- Job: carries a ball screw's thrust into two opposed thrust bearings.
- Datum: z = 0 at the locknut's face, z toward the nut.
- Screw: journal 49.97, with a 63 shoulder at z = 99. The M50 locknut clamps the piece against that shoulder.
- Bearings: two spherical roller thrust bearings, 60 x 130 x 42. Their housing washers are backed at z = 14 and z = 112. The shaft washers face each other, are 27 wide, and clear a corner radius of 1.5 at most.
- Shaft seal 60 x 80 x 8 at z = 3 to 11. It is pushed on from the locknut's end.
- Load: 100 kN either way, reversing, at 250 rpm in grease.
- The piece must slide on the journal with both bearings already pressed on.
- 200 a year.

The two bearings leave 112 − 14 − 2 x 42 = 14 mm between their shaft washers. A flange of that width and 92 diameter fills it and takes thrust both ways.

The piece is turned from quenched and tempered 42CrMo4 tube, because the load reverses at the flange's roots. These have 1.5 mm blends, the largest that the bearings clear.

Both seats are ground to 60.01 for a light press. The bore is ground to 50, which leaves 0.03 on the journal. The front seat ends 2 mm beyond its washer, so the screw's shoulder bears on the sleeve and not on the bearing.

The seal's track is hardened and ground to 59.85, so the rear washer passes over it without touching. It starts with a 20° cone from 58 that opens the lip. The rear end face is the smallest section: 100 kN / 599 mm² = 167 MPa from the thrust alone. The locknut's clamp comes on top. A clamp of 100 kN keeps the screw's shoulder shut, and even added in full it gives 200 kN / 599 mm² = 334 MPa, about half the steel's yield of 650 MPa.

The model, in OpenSCAD:

```openscad
// Bearing sleeve.

$fn = 192;

EDGE = 0.5;  // chamfer on turned edges
LEAD_IN = 1;  // length of the cone from the seal's track up to the rear seat
BEARING_FIT = 0.01;

ADAPTER_L = 93;
NECK_L = 32;
COVER_L = 11;
RING_L = 64;
OUTPUT_L = 86;
COUPLING_BLOCK_L = 79;
X_NECK = ADAPTER_L;
X_COVER = X_NECK + NECK_L;
X_RING = X_COVER + COVER_L;
X_OUTPUT = X_RING + RING_L;
X_COUPLING_BLOCK = X_OUTPUT + OUTPUT_L;
X_BEARING_BLOCK = X_COUPLING_BLOCK + COUPLING_BLOCK_L;
THRUST_BEARING = [60, 130, 42];
SHIM = [105, 130, 1];  // DIN 988
BLOCK_SEAL = [60, 80, 8];
SLEEVE_BORE = 50;
SLEEVE_FLANGE_D = 92;
SLEEVE_FLANGE_L = 14;
SLEEVE_L = 99;
SEAT_BLEND = 1.5;  // the largest blend that the bearings' corners clear
SLEEVE_TRACK_D = BLOCK_SEAL[0] - 0.15;  // the rear bearing's shaft washer passes the seal's track without touching
SLEEVE_TRACK_L = 20;
SLEEVE_END_D = 58;
SLEEVE_LEAD_L = 2.5;
GLAND_FLANGE = 14;
GLAND_SPIGOT = 13;
GLAND_L = GLAND_FLANGE + GLAND_SPIGOT;
X_GLAND = X_BEARING_BLOCK - GLAND_FLANGE;
X_SLEEVE = X_BEARING_BLOCK;
X_REAR_CUP = X_GLAND + GLAND_L + SHIM[2];
SLEEVE_FLANGE_AT = X_REAR_CUP + THRUST_BEARING[2] - X_SLEEVE;

SLEEVE_FLANGE_END = SLEEVE_FLANGE_AT + SLEEVE_FLANGE_L;
SEAT_R = (THRUST_BEARING[0] + BEARING_FIT) / 2;
FLANGE_R = SLEEVE_FLANGE_D / 2;
BORE_R = SLEEVE_BORE / 2;
BLEND_STEPS = 16;

// Points of an arc about c, from angle a to angle b
function arc(c, r, a, b) =
    [for (i = [0:BLEND_STEPS])
        let (t = a + (b - a) * i / BLEND_STEPS)
        c + r * [cos(t), sin(t)]];

// The sketch that the sleeve is revolved from, as (r, z)
module half_section() {
    outside = concat(
        [
            [SLEEVE_END_D / 2, 0],
            [SLEEVE_TRACK_D / 2, SLEEVE_LEAD_L],
            [SLEEVE_TRACK_D / 2, SLEEVE_TRACK_L],
            [SEAT_R, SLEEVE_TRACK_L + LEAD_IN]
        ],
        arc([SEAT_R + SEAT_BLEND, SLEEVE_FLANGE_AT - SEAT_BLEND], SEAT_BLEND, 180, 90),
        [
            [FLANGE_R - EDGE, SLEEVE_FLANGE_AT],
            [FLANGE_R, SLEEVE_FLANGE_AT + EDGE],
            [FLANGE_R, SLEEVE_FLANGE_END - EDGE],
            [FLANGE_R - EDGE, SLEEVE_FLANGE_END]
        ],
        arc([SEAT_R + SEAT_BLEND, SLEEVE_FLANGE_END + SEAT_BLEND], SEAT_BLEND, 270, 180),
        [
            [SEAT_R, SLEEVE_L - EDGE],
            [SEAT_R - EDGE, SLEEVE_L]
        ]
    );
    inside = [
        [BORE_R + EDGE, SLEEVE_L],
        [BORE_R, SLEEVE_L - EDGE],
        [BORE_R, EDGE],
        [BORE_R + EDGE, 0]
    ];
    polygon(concat(outside, inside));
}

rotate_extrude()
    half_section();
```
